Where a winding's thin lead-out meets the unit's wiring, a solder tag has to stand up from a plastic bobbin. It is held in a moulded post 6.5 mm wide, 4 thick and 5 high, and above the post's top it has 10 mm of height. A 22 AWG lead is soldered close to the post; one or two stranded wires, at most a 14 and a 16 AWG together, are hooked in higher up and soldered. It carries 1.25 A, the wires may be tugged during assembly, and 18,000 are used a year.

Soldering and tugging decide this part. Brass 0.8 mm thick takes solder well once it is tinned and is stiff enough to stand alone, and at 18,000 a year it is stamped.

The foot goes 4 mm into the 5 mm post. It widens from 2.6 mm at the top to 3.8 at the bottom, so the plastic that sets round it holds it against a pull.

Above the post the tag is 5 mm wide and 9 high. The eye is a slot, 2.5 mm wide and 3.5 long, because a round hole of that width wouldn't take two wires. It starts 4.25 mm up, which leaves flat metal below it for the thin lead, so the second soldering stays away from the first. Beside the eye (5 - 2.5) x 0.8 = 2 mm² remains, ample for 1.25 A.

The model, in FreeCAD:

```python
"""Coil tag. Its dovetail is moulded into a bobbin's post; the winding's lead-out is soldered round it just above the post, and the wires in its eye.
It is drawn lying down: y = 0 is the post's top, and Y points up out of the post."""

import FreeCAD as App
import Part
from FreeCAD import Vector

TAG_T, TAG_W, TAG_H, TAG_STEM, TAG_EYE = 0.8, 5, 9, (2.6, 3.8, 4), (2.5, 6)  # stem: neck, foot and length; eye: diameter and height
TAG_SLOT = 1

neck, foot, length = TAG_STEM
bottom = -TAG_T / 2

plate = Part.makeBox(TAG_W, TAG_H, TAG_T, Vector(-TAG_W / 2, 0, bottom))
corners = [e for e in plate.Edges if e.BoundBox.ZLength > TAG_T / 2]
plate = plate.makeFillet(0.5, corners)

stem = Part.Face(Part.makePolygon([
    Vector(-neck / 2, 0, bottom),
    Vector(-foot / 2, -length, bottom),
    Vector(foot / 2, -length, bottom),
    Vector(neck / 2, 0, bottom),
    Vector(-neck / 2, 0, bottom),
])).extrude(Vector(0, 0, TAG_T))
corners = [e for e in stem.Edges if e.BoundBox.ZLength > TAG_T / 2 and e.CenterOfMass.y < -length / 2]
stem = stem.makeFillet(0.5, corners)

r = TAG_EYE[0] / 2
low, high = TAG_EYE[1] - TAG_SLOT / 2, TAG_EYE[1] + TAG_SLOT / 2
eye = Part.Face(Part.Wire([
    Part.LineSegment(Vector(r, low, bottom), Vector(r, high, bottom)).toShape(),
    Part.Arc(Vector(r, high, bottom), Vector(0, high + r, bottom), Vector(-r, high, bottom)).toShape(),
    Part.LineSegment(Vector(-r, high, bottom), Vector(-r, low, bottom)).toShape(),
    Part.Arc(Vector(-r, low, bottom), Vector(0, low - r, bottom), Vector(r, low, bottom)).toShape(),
])).extrude(Vector(0, 0, TAG_T))

tag = plate.fuse(stem).removeSplitter().cut(eye)

result = tag
Part.show(result)
```
